Top bearing of the shoulder in a classroom robot arm. An M4 screw stands up from the arm's servo frame and turns in this piece, which is fixed to the column.

Positions from the pivot axis (x = y = 0), with z = 0 at the top of the nuts on the pivot screw, where this piece rests with 0.1 mm of play:
- Column: upright M10 threaded rods at x = -31 and -72, y = 0; nuts 16 mm across flats, above and below.
- A lock nut on the pivot screw sits on top and sets the friction.
- The frame's four screws swing past underneath. With the arm at 0° they stand at x = ±5, y = -14.5 and 34.5. Their tips reach z = -5.6, and their nuts are 8 mm across corners.
- The arm swings from -90° to +58°.
- Load: 30 N sideways at the pivot.

The piece is lowered over the pivot screw last. Indoor use, slow swings, one piece a year.

A plain hole is bearing enough for slow swings under 30 N, so I drill it straight into a 90 mm length of aluminium angle, 20 × 10 × 1.5. The hole is 4.2 mm for the M4 screw. A lead-in of 4.8 mm on the underside helps it over the screw's end.

The narrow leg hangs down. It stiffens the overhang, and at the rods it stands 0.5 mm from the flats of the lower nuts and keeps them from turning.

At full height the leg would reach z = -8.4, and the nuts on the frame's screws would touch it at the ends of the swing. From x = -39 to -6 I mill it back to 6.5 mm. Its edge is then at z = -4.9, 0.7 mm above the level of the screw tips, so neither they nor the nuts can touch it. The cut has 3 mm corners, so that no sharp notch is left.

Two 10.5 mm holes take the rods.

The part in FreeCAD (millimetres):

```python
"""Upper bracket, drawn upside down: z = 0 is its top face, the narrow leg points up, and the pivot is at x = 0, y = 10.

From this program to the brief's positions: x stays, y becomes 10 - y, z becomes 1.6 - z.
"""

import FreeCAD as App
import Part
from FreeCAD import Vector

WIDE, NARROW, WALL = 20, 10, 1.5
MIDDLE = WIDE / 2
CORNER_R = 3  # where a leg is cut away
CLEAR = {2: 2.2, 3: 3.2, 4: 4.3, 10: 10.5}
PIVOT_HOLE, PIVOT_LEAD_IN = 4.2, 4.8  # runs on an M4 screw
RODS = ((-72, 206), (-31, 209))  # x, height of the top above the table (not used here)
UPPER_SPAN = (-82, 8)
UPPER_RELIEF = (-39, -6, 6.5)  # from, to, height kept: the servo frame's nuts pass under the leg at both ends of the arm's swing
UPPER_BRACKET = dict(span=UPPER_SPAN, holes=[(x, MIDDLE, CLEAR[10]) for x, _ in RODS], pivot=(0, MIDDLE), relief=UPPER_RELIEF)


def drilled_angle(span, holes, pivot, relief, section=(WIDE, NARROW, WALL)):
    """A length of angle with its holes."""
    wide, high, wall = section
    points = [(0, 0), (wide, 0), (wide, wall), (wall, wall), (wall, high), (0, high), (0, 0)]
    profile = Part.Face(Part.makePolygon([Vector(span[0], y, z) for y, z in points]))
    angle = profile.extrude(Vector(span[1] - span[0], 0, 0))

    for x, y, d in holes:
        angle = angle.cut(Part.makeCylinder(d / 2, wall, Vector(x, y, 0)))

    x, y = pivot
    lead_in = (PIVOT_LEAD_IN - PIVOT_HOLE) / 2  # 90 degree countersink
    angle = angle.cut(Part.makeCylinder(PIVOT_HOLE / 2, wall, Vector(x, y, 0)))
    angle = angle.cut(Part.makeCone(PIVOT_HOLE / 2, PIVOT_LEAD_IN / 2, lead_in, Vector(x, y, wall - lead_in)))

    start, end, kept = relief
    cutter = Part.makeBox(end - start, wall, high, Vector(start, 0, kept))
    corners = [e for e in cutter.Edges if abs(e.CenterOfMass.y - wall / 2) < 1e-6]
    return angle.cut(cutter.makeFillet(CORNER_R, corners))


result = drilled_angle(**UPPER_BRACKET)
Part.show(result)
```
